Your part locks a seat slide. It is fixed to a 10 mm rod, turns with it, and drops into a row of holes in the moving rail. Measure from the rod's axis: y toward the rail, z up, x from your part's middle.

- Rail wall: outer face at y 16.6, 2 mm thick. Holes 7.6 wide and 7.2 high, 13 apart, centred at z 16.5.
- Fixed rail in between, y 8.6 to 15.8: a gap 34.7 mm wide, open above z 9.3. Its edges take the load.
- A rod bearing stands at x 14.5 to 17.5. Its eye is 8.2 mm in radius. It has a horn that must stop your part after 18° of release: the horn's face toward the rail passes 5.2 mm from the axis, leans 18° away from the rail and runs 11.5 mm up.
- Nothing more than 9 mm below the axis.

A spring presses it home with about 1.6 N·m. Locked, it holds 2,000 N along x, with at most 1 mm of play. It must never rest half in. Mud and rain get in. Yearly need: 12,000.

Three teeth share the load: 2,000 / (3 × 7.4 × 3) = 30 MPa in shear. With one tooth, the rail's 2 mm wall would see 333 MPa. The plate is 3 mm S355, stamped and bent, with its teeth case-hardened against wear.

It curls round the rod, stands up beside it and bends over toward the rail. Teeth and plate edges taper 3.5° a side, which guides them in. At the wall the teeth are 0.2 mm narrower than the holes, so that coats and scatter don't keep them out. They reach 3.6 mm past the wall's outer face and seat on the holes' lower corners. A ground 1 mm lead-in takes the tips under the holes' top edges. After 18° they are 1.4 mm clear.

One end is notched round the bearing, which leaves a wing above it to meet the horn. A slanting 4.05 mm hole through the curl takes a spring pin into the rod.

CAD program (CadQuery, mm):

```python
"""Latch, about the rod's axis. x and z run as in the brief, but y runs away from the rail: the teeth point to -y."""

from math import radians, tan
import cadquery as cq

BASE_FRONT = 293
WINDOWS = ((36, 87), (92, 127), (200, 234))
PITCH = 13
UPPER_Y, LIP_Y = 11.2, 12
LOCK_HOLE = (7.6, 7.2)
ROD_D = 10
ROD_BORE = 10.4
ROD_Y = 27.8
ROD_Z = 1.2
BEARING_T = 3
BEARING_X = (WINDOWS[0][0] + BEARING_T / 2, WINDOWS[1][1] - BEARING_T / 2, BASE_FRONT + BEARING_T / 2)  # middles of the rod's three bearings; the second has the horn that stops the latch
LATCH_X, LATCH_T, LATCH_TOP, LATCH_CURL = sum(WINDOWS[1]) / 2, 3, 17.3, 280
TEETH, TOOTH_IN, TOOTH_TAPER, TOOTH_R = 3, 3.6, 3.5, 1.5  # the spring seats them in their holes' lower corners; the taper locks itself
TOOTH_W, TOOTH_LEAD = LOCK_HOLE[0] - 0.2, 1  # at the rail's wall, with room for the coats; a lead-in takes the tips under the holes' tops
LATCH_W = (TEETH - 1) * PITCH + TOOTH_W + 2 * (ROD_Y - ROD_BORE / 2 - LATCH_T - UPPER_Y) * tan(radians(TOOTH_TAPER))
WING_Z = 7.5
LATCH_PIN_D = 4
LATCH_PIN_TILT = 52
LATCH_PIN_HOLE = LATCH_PIN_D + 0.05  # 4 H12 once it is coated; the pin, 4.4 to 4.6 across when free, springs into it

h, wrap, edge = LATCH_T / 2, (ROD_BORE + LATCH_T) / 2, LATCH_W / 2
top, wall, root, leg = LATCH_TOP - ROD_Z - h, UPPER_Y - ROD_Y, LIP_Y - ROD_Y, -wrap - h
tip, notch = wall - TOOTH_IN, BEARING_X[1] - BEARING_T / 2 - 0.4 - LATCH_X
flank = [(TOOTH_W / 2 + (y - wall) * tan(radians(TOOTH_TAPER)), y) for y in (tip, root)]
tooth = [(-x, y) for x, y in flank[::-1]] + flank
teeth = [(x + (n - (TEETH - 1) / 2) * PITCH, y) for n in range(TEETH) for x, y in tooth][1:-1]

# the bent sheet, with the lead-in at its tip
sheet = (
    cq.Workplane("YZ")
    .moveTo(tip, top - h)
    .lineTo(leg - LATCH_T, top - h)
    .tangentArcPoint((LATCH_T, -LATCH_T))
    .lineTo(leg, 0)
    .lineTo(leg + LATCH_T, 0)
    .lineTo(leg + LATCH_T, top + h - 2 * LATCH_T)
    .tangentArcPoint((-2 * LATCH_T, 2 * LATCH_T))
    .lineTo(tip + TOOTH_LEAD, top + h)
    .lineTo(tip, top + h - TOOTH_LEAD)
    .close()
    .extrude(edge, both=True)
)

# leaves a wing over the bearing
clearance = (
    cq.Workplane("XY")
    .box(edge - notch, 2 * ROD_D, WING_Z, centered=(False, True, False))
    .translate((notch, 0, 0))
    .edges("|Y").edges("<X").edges(">Z")
    .fillet(0.6)
)

curl = (
    cq.Workplane("XY")
    .moveTo(-edge, leg)
    .rect(edge + notch, LATCH_T, centered=False)
    .revolve(LATCH_CURL, (0, 0, 0), (1, 0, 0))
)

# the outline from above, rounded at the teeth's roots and tips
blank = (
    cq.Workplane("XY")
    .polyline([(-edge, ROD_D), (-edge, leg), *teeth, (edge, leg), (edge, ROD_D)])
    .close()
    .extrude(2 * top, both=True)
    .edges("|Z").edges(">>Y[1]").fillet(0.6)
    .edges("|Z").edges("<Y").fillet(TOOTH_R)
)

# for the spring pin, which slants up and away from the rail
pin_hole = (
    cq.Workplane("XY")
    .circle(LATCH_PIN_HOLE / 2)
    .extrude(2 * ROD_D, both=True)
    .rotate((0, 0, 0), (1, 0, 0), LATCH_PIN_TILT - 90)
)

result = sheet.cut(clearance).union(curl).intersect(blank).cut(pin_hole)
```
